This is the body of a toy truck's trailer: its front rests on the tractor, its rear on one axle, and four pegs for blocks stand on top. Measure back from the hitch pin and up from the floor.

- Tractor: flat top at 45.5, 40 mm wide, reaching 13 mm behind the pin. The cab is 22 mm ahead, and its rear wheels sweep 45 mm round the pin. Swing at least 60 degrees.
- Pin: 7.9 mm, rooted 9.5 mm deep.
- Axle: 5 mm wire with 5.25 mm ends, 158 back, 22 up, turning freely. Wheel hubs run 40 to 42 mm apart.
- Pegs at 35, 79, 123 and 167 back. The first is 17.7 mm round, with a 4 mm countersunk screw from below. The others have 16 mm roots: triangle (5 mm to the left), square, pentagon, with inscribed radii of 5.15, 7.55 and 7.45 mm and corners rounded to 2.95 mm.
- Loads: 100 N down; 90 N at peg tips, up to 62 mm high.
- Carton ends 239 back.
- 20,000 a year.

The rear needs depth for the axle and the peg roots, while the front must pass over the tractor. One beech block with a stepped profile gives both without a joint. It is routed, drilled and mortised, then varnished.

The front deck is 12 mm thick and the rear 41.5 mm. The underside begins to fall about 46 mm behind the pin, outside the wheels' sweep. The nose is a 20 mm radius about the pin, so it keeps 2 mm from the cab as it swings.

Three mortises, 16.5 mm deep and 0.1 mm wider than the roots, hold the cornered pegs and set their angle. The round peg stands over the thin deck, so it gets a 17.75 mm seat 7 mm deep, and the screw passes through the 5 mm floor. With 100 N on that peg, the wood beside the seat sees about 5 MPa.

The axle's bore is 5.4 mm. The block ends 194 mm back, 27 mm behind the last peg's axis.

The part in OpenSCAD (millimetres):

```openscad
// Trailer.

$fn = 96;
eps = 0.01;

WIDTH = 40;  // the same as the tractor's
BELLY = 16;
PLATFORM = 45.5;
CORNER_R = 4;
EDGE_R = 2;
SCREW_HEAD_D = 8;
SCREW_SUNK = 0.2;
SCREW_HOLE_D = 4.2;
GLUE_ROOM = 0.5;
TRAILER_REAR = -194;
TRAILER_AXLE = -158;
DECK_T = 12;
DECK = PLATFORM + DECK_T;
KNEE = -49;
SLOPE = 35;
SLOPE_R = 10;
KINGPIN_D = 8;
KINGPIN_IN = 9.5;
PEG_PLAY = 0.4;
FIRST_PEG = -35;
PEG_PITCH = 44;
// no block goes over another's peg; the triangle's peg is offset, so that its blocks lie over the middle of the deck
KINDS = [  // sides, angle, hole, offset
    [0, 0, 9.25, 0],  // ring
    [3, 30, 6.1, 5],  // triangle
    [4, 45, 8.5, 0],  // square
    [5, 36, 8.4, 0],  // pentagon
];
RING = 0;
CORNERED = [1, 2, 3];
function peg_at(i) = [FIRST_PEG - i * PEG_PITCH, KINDS[i][3]];
// a cornered peg's tenon has its shape, and so sets its angle
TENON_LONG = 16;
TENON_SHOULDER = 0.5;
MORTISE_CORNER_R = 3;
// the round peg stands in the deck at its full thickness
PEG_SEAT_D = 17.75;
PEG_SEAT_DEEP = 7;
TYRE_R = 22;
AXLE_BORE = 5.4;
AXLE_Z = TYRE_R;

ROUND_FN = 144;  // steps of 2.5 degrees, so that a facet's corner lies on the slope

// x of the centre of a round that touches the slope from inside, with its centre at height z
function slope_x(r, z) = KNEE + (z - PLATFORM) / tan(SLOPE) - r / sin(SLOPE);

// centred disc with rounded rims
module disc(r, t) {
    rotate_extrude($fn = ROUND_FN)
        hull() {
            translate([0, -t / 2]) square([r - EDGE_R, t]);
            for (s = [-1, 1])
                translate([r - EDGE_R, s * (t / 2 - EDGE_R)]) circle(r = EDGE_R);
        }
}

// disc across the whole width, for a corner of the side view
module corner(x, z, r) {
    translate([x, 0, z]) rotate([90, 0, 0]) disc(r, WIDTH);
}

// hollow round between the slope and the platform
module knee() {
    translate([KNEE + SLOPE_R * tan(SLOPE / 2), 0, PLATFORM - SLOPE_R])
        rotate([90, 0, 0])
            rotate([0, 0, 90])
                rotate_extrude(angle = SLOPE, $fn = ROUND_FN)
                    hull() {
                        translate([SLOPE_R + EDGE_R, -WIDTH / 2])
                            square([DECK_T / 2 - EDGE_R, WIDTH]);
                        for (s = [-1, 1])
                            translate([SLOPE_R + EDGE_R, s * (WIDTH / 2 - EDGE_R)])
                                circle(r = EDGE_R);
                    }
}

module trailer_body() {
    rear = TRAILER_REAR + CORNER_R;
    top = DECK - CORNER_R;

    // belly, up to the slope
    hull() {
        corner(rear, BELLY + CORNER_R, CORNER_R);
        corner(rear, top, CORNER_R);
        corner(slope_x(SLOPE_R, BELLY + SLOPE_R), BELLY + SLOPE_R, SLOPE_R);  // foot
        corner(slope_x(CORNER_R, top), top, CORNER_R);
    }

    // deck
    hull() {
        corner(rear, PLATFORM + CORNER_R, CORNER_R);
        corner(rear, top, CORNER_R);
        translate([0, 0, PLATFORM + DECK_T / 2]) disc(WIDTH / 2, DECK_T);  // round nose
    }

    knee();
}

module mortise(i) {
    kind = KINDS[i];
    sides = kind[0];
    flat_r = kind[2] - PEG_PLAY - TENON_SHOULDER;
    deep = TENON_LONG + GLUE_ROOM;
    translate([peg_at(i)[0], peg_at(i)[1], DECK - deep])
        rotate([0, 0, kind[1]])
            linear_extrude(deep + eps)
                offset(r = MORTISE_CORNER_R)
                    circle(r = (flat_r - MORTISE_CORNER_R) / cos(180 / sides), $fn = sides);
}

module axle_bore() {
    translate([TRAILER_AXLE, 0, AXLE_Z])
        rotate([90, 0, 0])
            cylinder(d = AXLE_BORE, h = WIDTH + 2 * eps, center = true);
}

module kingpin_hole() {
    translate([0, 0, PLATFORM - eps])
        cylinder(d = KINGPIN_D, h = KINGPIN_IN + eps);
}

module ring_seat() {
    sink_r = SCREW_HEAD_D / 2 + SCREW_SUNK;
    hole_r = SCREW_HOLE_D / 2;
    translate(peg_at(RING)) {
        translate([0, 0, DECK - PEG_SEAT_DEEP])
            cylinder(d = PEG_SEAT_D, h = PEG_SEAT_DEEP + eps);
        // countersunk screw hole, from the underside
        translate([0, 0, PLATFORM - eps]) {
            cylinder(r = hole_r, h = DECK_T);
            cylinder(r1 = sink_r + eps, r2 = hole_r, h = sink_r - hole_r + eps);
        }
    }
}

module trailer() {
    difference() {
        trailer_body();
        axle_bore();
        kingpin_hole();
        ring_seat();
        for (i = CORNERED) mortise(i);
    }
}

trailer();
```
